Design the right side plate of a pool robot, which holds a wheel and its gears. Datum: x back from the wheel axis, y right from the middle, z up from the pool floor, mm.

It carries, at x/z:
- the fixed wheel axle, 0/81: 12 across, seated to y 160, with a head 15 x 1.5 on the inside
- two shaft bushes, 12 outside, flanges at y 154: 44.9/71.5 and −43/44
- a bush, 8 outside, flange at y 142.3: 111/43
- idler gears, bore 8.36, 8 wide: 82.4/63.8 from y 133, and −17.9/38.8 from y 156
- a bearing strap, outer face y 132.7, held at 82.4/63.8 and 20.4/76.5.

Frame posts support it at 45/24, 88/24 and 66/104, all y 122, screwed from above. The frame's floor lies at z 13, and the plate comes in from the side over the floor's lip, which runs back from x 92 and reaches z 14.8. The wheel can bring 80 N at y 176. Gears are module 1.5 with 0.1 of spare centre distance. Chlorinated water; 20,000 a year.

The gears leave only 0.1 mm to spare, so the centres must hold in water. Glass-filled polypropylene takes up almost none, where nylon would swell.

The plate is 3 mm thick, from y 143 to 146, and moulded along the shafts. Its four bores are cored small and reamed in one jig, because shrinkage alone could use up the 0.1 mm.

The wheel's 80 N acts 30 mm outside the plate, a moment of 2.4 N m. So the axle sits in a boss 19.6 mm across that runs out to y 160, with six ribs to spread the load. The axle's head lies in a pocket on the inside and can't pull through.

Both idlers run on studs moulded with the plate, which saves two shafts; their centres depend on the mould alone. The inner stud and a second post also hold the strap.

Three feet reach in to the frame's posts, each with two gussets. One slide from below forms their screw holes.

The part in build123d (millimetres):

```python
"""Right plate."""

import math
from build123d import *

AXLE_Z = 81
DRAFT, LEAST_DRAFT = 1, 0.6
MID = (3.5, 2.8, 3.9, 7.4)
AXLE_D = 12
BRUSH_R = 45
FIN_BEND = 1
BRUSH = (-43, BRUSH_R - FIN_BEND)
MODULE = 1.5
PINION = 17
IDLER_GEAR = 30
LAY_GEAR = 21
HUB_GEAR = 44
GEAR_W = 8
MESH_GAP = 0.1
MOTOR = (111, 43)
LAY_ANGLE = -12
PLATE_Y = 143
PLATE_T = 3
INNER_GEAR_Y = 133
OUTER_GEAR_Y = 156
BUSH_Y = 154
STUB_BOSS_Y = 160
STRAP_POST = 25
STUD_END_Y = 131.5
CROSS_END_Y = 148
END_BUSH = 6, 8, 6, 12, 1  # bore, outside, length, flange and its thickness
FEET, FOOT_Y, FOOT_T = [(45, 24), (88, 24), (66, 104)], 122, 3
FLOOR_TOP = 13
LIP_BEAD = 1.6, 1.8  # width and height


def across(sketch, y0, y1):
    """A side view (x, z), drawn on Plane.XY, as a solid from y0 to y1."""
    return Solid.extrude(Plane.XZ.offset(-y0) * sketch.face(), (0, y1 - y0, 0))


def outline(*runs):
    """A face inside runs of points, each an arc of three or a spline of more; straight lines join the runs."""
    with BuildSketch() as shape:
        with BuildLine():
            for run, following in zip(runs, runs[1:] + runs[:1]):
                if len(run) > 1:
                    {2: Line, 3: ThreePointArc}.get(len(run), Spline)(*run)
                if math.dist(run[-1], following[0]) > 1e-6:
                    Line(run[-1], following[0])
        make_face()
    return shape.sketch


def polygon(*points):
    return outline(*([p] for p in points))


def polar(radius, angle, centre=(0, 0)):
    return centre[0] + radius * math.cos(math.radians(angle)), centre[1] + radius * math.sin(math.radians(angle))


def turned(*profile):
    """A solid of revolution about z through (radius, z) corners."""
    return Solid.revolve(Plane.XZ * polygon(*profile).face(), 360, Axis.Z)


def rod(d, z0, z1, draft=0.0):
    """A round of diameter d at z0 that narrows toward z1 by the draft."""
    return turned((0, z0), (d / 2, z0), (d / 2 - abs(z1 - z0) * math.tan(math.radians(draft)), z1), (0, z1))


def block(xs, ys, zs, draft=0.0):
    """A box between two x, two y and two z, narrowing from the first z to the second."""
    less = abs(zs[1] - zs[0]) * math.tan(math.radians(draft))
    (x0, x1), (y0, y1) = sorted(xs), sorted(ys)
    if not draft:
        return Solid.make_box(x1 - x0, y1 - y0, abs(zs[1] - zs[0]), Plane((x0, y0, min(zs))))
    return Solid.make_loft([Wire.make_polygon([(x0 + e, y0 + e, z), (x1 - e, y0 + e, z), (x1 - e, y1 - e, z), (x0 + e, y1 - e, z)]) for z, e in zip(zs, (0, less))], ruled=True)


def drawn(depth):
    """What a wall of that depth leans by the least draft."""
    return depth * math.tan(math.radians(LEAST_DRAFT))


def pilot(screw, tip, floor):
    """The boss's hole, with a lead-in. It has its size halfway down."""
    way, r, taper = math.copysign(1, floor - tip), screw[1] / 2, drawn(abs(floor - tip) / 2)
    return turned((0, tip - way), (r + 0.45, tip - way), (r + 0.45, tip), (r + taper, tip + way * 0.5), (r - taper, floor), (0, floor))


def around(shape, count, start=0.0, step=None):
    return [Rot(0, 0, start + k * (step or 360 / count)) * shape for k in range(count)]


def at(origin, way, x_dir=None):
    return Location(Plane(origin, x_dir=x_dir, z_dir=way))


def on_axle(centre, y, side=1, angle=0.0):
    """A frame on a cross axis: its z points outward on that side, its x at that angle in the side view."""
    x, z = polar(1, angle)
    return at((centre[0], side * y, centre[1]), (0, side, 0), (x, 0, z))


def inside(shapes, skin):
    """The parts of bosses and ribs that stay under a skin."""
    return [part for shape in shapes for part in (shape & skin).solids()]


def pitch(a, b):
    return MODULE * (a + b) / 2 + MESH_GAP


def meeting(a, ra, b, rb):
    """The place ra from a and rb from b, left of the way from a to b."""
    gap = math.dist(a, b)
    return polar(ra, bearing(a, b) + math.degrees(math.acos((ra**2 + gap**2 - rb**2) / (2 * ra * gap))), a)


def bearing(a, b):
    return math.degrees(math.atan2(b[1] - a[1], b[0] - a[0]))


AXLE = 0, AXLE_Z
LAY = polar(pitch(HUB_GEAR, PINION), LAY_ANGLE, AXLE)
IDLER = meeting(LAY, pitch(LAY_GEAR, IDLER_GEAR), MOTOR, pitch(IDLER_GEAR, PINION))
BRUSH_IDLER = meeting(AXLE, pitch(HUB_GEAR, PINION), BRUSH, pitch(PINION, PINION))
STRAP_TURN = bearing(IDLER, LAY)
STRAP_STUDS = IDLER, polar(STRAP_POST, STRAP_TURN, LAY)


def key_notch():
    """For a bush's key, in the mouth of its bore."""
    return block((4, 11.5), (-1.35, 1.35), (0.5, -2.3), DRAFT)


OUTER_CLIP_Y = OUTER_GEAR_Y + GEAR_W + 0.2
INNER_GEAR_END = INNER_GEAR_Y + GEAR_W
END_BUSH_Y = INNER_GEAR_END + 0.3 + END_BUSH[4]
PLATE_BORES = [(AXLE, AXLE_D, PLATE_Y + 1.5, STUB_BOSS_Y), (LAY, 12, PLATE_Y, BUSH_Y), (BRUSH, 12, PLATE_Y, BUSH_Y), (MOTOR, END_BUSH[1], END_BUSH_Y, CROSS_END_Y)]


def plate_notches(side=1):
    return [on_axle(centre, BUSH_Y, side) * key_notch() for centre in (LAY, BRUSH)]


def plate_cores(side=1, start=15):
    return [Pos(x, side * FOOT_Y) * rod(MID[2], start, z + FOOT_T + 1) for x, z in FEET]


screw_holes = True
screw_holes = screw_holes

face, gear_face, lean = PLATE_Y + PLATE_T, INNER_GEAR_END + 0.3, drawn(PLATE_Y + 1 - FOOT_Y)
rim = [polar(r, a, AXLE) for r, a in ((75, 55), (76, 90), (75, 125), (71, 150), (67, 180), (67.5, 220), (67.5, 262))]
with BuildPart() as plate:
    add(across(outline(rim, [(126, FLOOR_TOP + LIP_BEAD[1] + 0.5)], [(126, 66)], [(94, 100)], [(67, 122)]), PLATE_Y, face))
    add(on_axle(AXLE, 0) * rod(19.6, face - 1, STUB_BOSS_Y, 0.6))
    add([on_axle(AXLE, 0) * rib for rib in around(block((8.5, 26), (-1, 1), (face - 1, BUSH_Y), 0.6), 6, 15)])
    add([on_axle(centre, 0) * rod(17.6, face - 1, BUSH_Y, 0.6) for centre in (LAY, BRUSH)])
    add(on_axle(BRUSH_IDLER, 0) * turned((0, face - 1), (6.7, face - 1), (6.5, OUTER_GEAR_Y - 0.2), (4.03, OUTER_GEAR_Y - 0.2), (3.94, OUTER_CLIP_Y), (0, OUTER_CLIP_Y)))
    add([on_axle(centre, 0) * turned((0, face - 1), (6, face - 1), (6, gear_face), (4.03, gear_face), (3.93, STUD_END_Y), (0, STUD_END_Y)) for centre in STRAP_STUDS])
    add(on_axle(MOTOR, 0) * rod(END_BUSH[1] + 5.4, END_BUSH_Y, CROSS_END_Y))
    for x, z in FEET:  # feet, each with two gussets
        foot = at((x, 0, z), (0, -1, 0), (1, 0, 0))
        add(foot * block((-8, 8), (-lean, FOOT_T + lean), (-PLATE_Y - 1, 6 - FOOT_Y), LEAST_DRAFT))
        wedge = Pos(x, 0, z + FOOT_T - 1) * Rot(0, 0, 90) * across(polygon((PLATE_Y + 1, 0), (PLATE_Y + 1, 9), (FOOT_Y, 0)), -9, 9)
        add(inside([foot * block((dx - 1.2, dx + 1.2), (0, 14), (-PLATE_Y - 2, 1 - FOOT_Y), LEAST_DRAFT) for dx in (-6.3, 6.3)], wedge))
    add([on_axle(centre, 0) * rod(d, 130, 170) for centre, d, *_ in PLATE_BORES] + [on_axle(AXLE, 0) * rod(15.3, 130, PLATE_Y + 1.5), *plate_notches()], mode=Mode.SUBTRACT)
    add([on_axle(BRUSH_IDLER, 0) * pilot(MID, OUTER_CLIP_Y, OUTER_GEAR_Y - 4), *(on_axle(centre, 0) * pilot(MID, STUD_END_Y, PLATE_Y + 1.5) for centre in STRAP_STUDS)], mode=Mode.SUBTRACT)
    add([on_axle(BRUSH_IDLER, 0) * rod(8, PLATE_Y - 1, OUTER_GEAR_Y - 3, DRAFT), on_axle(IDLER, 0) * rod(6.4, face + 1, PLATE_Y + 0.5)], mode=Mode.SUBTRACT)
    if screw_holes:
        add(plate_cores(), mode=Mode.SUBTRACT)

result = plate.part
```
